A drive unit that turns large tools stands on two upright posts, 320 mm apart. This part is one post.

- Each end is gripped by a split clamp, 335 long with a 190 bore. The clamp bears only on bands of 43 and 68 mm near its ends.
- The clamps stand on a lower plate and hang from an upper one, 895 apart. When the unit is set to height, the plates may come 8 closer.
- Stopping the tool gives 9.5 kN m across the pair, or 30 kN up or down in each post.
- A roller pushes sideways with 750 N, 1,255 above the lower plate. The pair may sway by 0.1 mm there.
- Two per cell, 30 a year; dry hall.

The clamps fix the outside at 190 mm, which leaves wall and length to choose.

Strength asks little: with a 10 mm wall the section is 5,655 mm², and 30 kN gives 5 MPa. Sway settles the wall. Treated as two cantilevers, the pair moves 750 x 1,255³ / (3 x 210,000 x 4.59 x 10⁷) = 0.05 mm, half of what is allowed. A 5 mm wall would give 0.09 and leave almost nothing for play in the clamps.

The length is 885 mm, 10 short of the space between the plates. The lower clamp holds the post while the upper plate comes down, so with 5 mm free at each end the two would meet after 5. The post is therefore clamped 1 mm above the lower plate, which leaves 9 above it for the 8 mm needed for setting.

Since the clamps hold by friction, the post needs no holes, flanges or welds. It is S235 tube of 193.7 x 12 mm, sawn square and turned outside to 190 mm, at most 0.1 under and never over, which leaves the 10 mm wall. Tube as bought would not do: the outside may be off by 1%, or 1.9 mm, if hot-finished, and still by 0.5%, or about 1 mm, if cold-drawn, and a post that is too thick does not seat in the halves of the clamp. It is painted, but for 340 mm at each end: paint under the clamps would creep and let their screws slacken.

The model, in build123d:

```python
"""Headstock tube: one post of the drive unit. z = 0 is its lower end, not the lower plate."""

from functools import cache
from build123d import *

LEAD_IN = 0.5


def outline(points):
    """A face through corners (u, v) or (u, v, radius)."""
    area = sum(a[0] * b[1] - a[1] * b[0] for a, b in zip(points, [*points[1:], points[0]]))
    with BuildSketch() as sketch:
        Polygon(*[p[:2] for p in (points if area > 0 else points[::-1])], align=None)
        for p in points:
            if len(p) > 2 and p[2]:
                fillet(sketch.vertices().sort_by_distance((p[0], p[1], 0))[0], p[2])
    return sketch.sketch


def turn(profile, at=Plane.XY, mode=Mode.ADD):
    """Revolves a profile of (radius, height) about the plane's normal."""
    return revolve(Plane(at.origin, x_dir=at.x_dir, z_dir=-at.y_dir) * outline(profile), Axis(at.origin, at.z_dir), mode=mode)


def stepped(start, outer, inner=(), edge=LEAD_IN):
    """The profile of a turned piece from its steps (diameter, where it ends), with every outside corner chamfered."""
    run = lambda steps: [(d / 2, z) for (d, end), (_, begin) in zip(steps, [(0, start), *steps]) for z in (begin, end)]
    corners, profile = run(outer) + run(inner or [(0, outer[-1][1])])[::-1], []
    for a, b, c in zip([corners[-1], *corners], corners, [*corners[1:], corners[0]]):
        back, on = Vector(*a) - Vector(*b), Vector(*c) - Vector(*b)
        cut = min(edge, back.length / 2.5, on.length / 2.5)
        if b[0] > 0 and edge and on.cross(back).Z > 0:
            profile += [(round(b[0] + v.X, 3), round(b[1] + v.Y, 3)) for v in (back.normalized() * cut, on.normalized() * cut)]
        else:
            profile.append(b)
    return profile


@cache
def make_turned(*profile):
    """A piece that is nothing but its profile."""
    with BuildPart() as piece:
        turn(list(profile))
    return piece.part


STOCK_Z = 1325
FLOOR_T = 20
PAD_H = 30
SUB_T = 20
SUB_TOP = FLOOR_T + PAD_H + SUB_T
SHELL_HALF = 135
TUBE_OD = 190
TUBE_WALL = 10
HEAD_PLATE_T, TAIL_PLATE_T, HEADSTOCK_FOOT = 30, 20, 330
PEDESTAL_TOP = (STOCK_Z - HEADSTOCK_FOOT - HEAD_PLATE_T, STOCK_Z - SHELL_HALF - TAIL_PLATE_T)


def column_length(top):
    return top - SUB_TOP - 10


top = PEDESTAL_TOP[0]

result = make_turned(*stepped(0, [(TUBE_OD, column_length(top))], [(TUBE_OD - 2 * TUBE_WALL, column_length(top))], 0))
```
